We need the spacers that carry a robot hand above its printed plastic display stand. There are four per hand, so 1,600 a year.

Take the underside of the hand's wrist flange as datum. It ends 29.5 mm from the hand's centre. Two of the spacers lie partly over flush countersunk screws in it, and one of these two also over a pin hole and the edge of the plug's slot. The stand's flat plinth lies 26 mm below it. An M3 screw comes up through stand and spacer into the flange, on an axis 26.1 mm from the hand's centre. Clamp force is kept to about 300 N for the plastic's sake, which far exceeds the hand's weight.

A cuff of 64.8 mm bore, concentric with the hand, surrounds the spacers down to 11 mm below the datum. From 5 mm below the datum, the stand's central block stands 7 mm from each screw axis. The plinth's nearest edge is 5 mm from that axis. The spacers are in plain view below the cuff, indoors.

The post is a 26 mm long sleeve, turned from 6061 bar, then tumbled and anodised because it shows. Its 3.4 mm bore passes the M3 screw freely.

At the flange it is 12.4 mm across, for a steady seat. Inside the chamfer the seat's radius is 5.7 mm, and its outermost part overhangs the flange's edge by 26.1 + 5.7 - 29.5 = 2.3 mm. That leaves 3.4 mm of seat outward of the screw's axis, still more than the tip's 3 mm. The diameter nearly fills the room: 26.1 + 6.2 = 32.3 mm, against the cuff's 32.4 mm radius. The post can shift 0.2 mm on its screw, more than this gap, so hold it inward, off the cuff, while the screw is tightened. At the plinth the same diameter would overhang the edge by 1.2 mm. So the post stays cylindrical for 10 mm, then tapers over 16 mm to a 6 mm tip. The taper starts just inside the cuff, and only the cone is seen.

The tip's ring has an area of 19 mm², so 300 N press the plastic with 16 MPa. That is the reason to tighten gently; the aluminium itself is hardly loaded. A 0.5 mm chamfer breaks the top edge.

CAD program (OpenSCAD, mm):

```openscad
// Wrist post. The flange's underside, the brief's datum, is at z = 9; the plinth is at z = -17.

$fn = 96;

FLANGE_BOTTOM = 9;
POST_D = 12.4;
POST_TIP_D = 6;
PLINTH_TOP = -17;

POST_PROFILE = [
    [1.7, PLINTH_TOP],
    [POST_TIP_D / 2, PLINTH_TOP],
    [POST_D / 2, -1],
    [POST_D / 2, FLANGE_BOTTOM - 0.5],
    [POST_D / 2 - 0.5, FLANGE_BOTTOM],
    [1.7, FLANGE_BOTTOM]
];

// Revolves (radius, z) corners about z.
module turned(profile) {
    rotate_extrude() polygon(profile);
}

turned(POST_PROFILE);
```
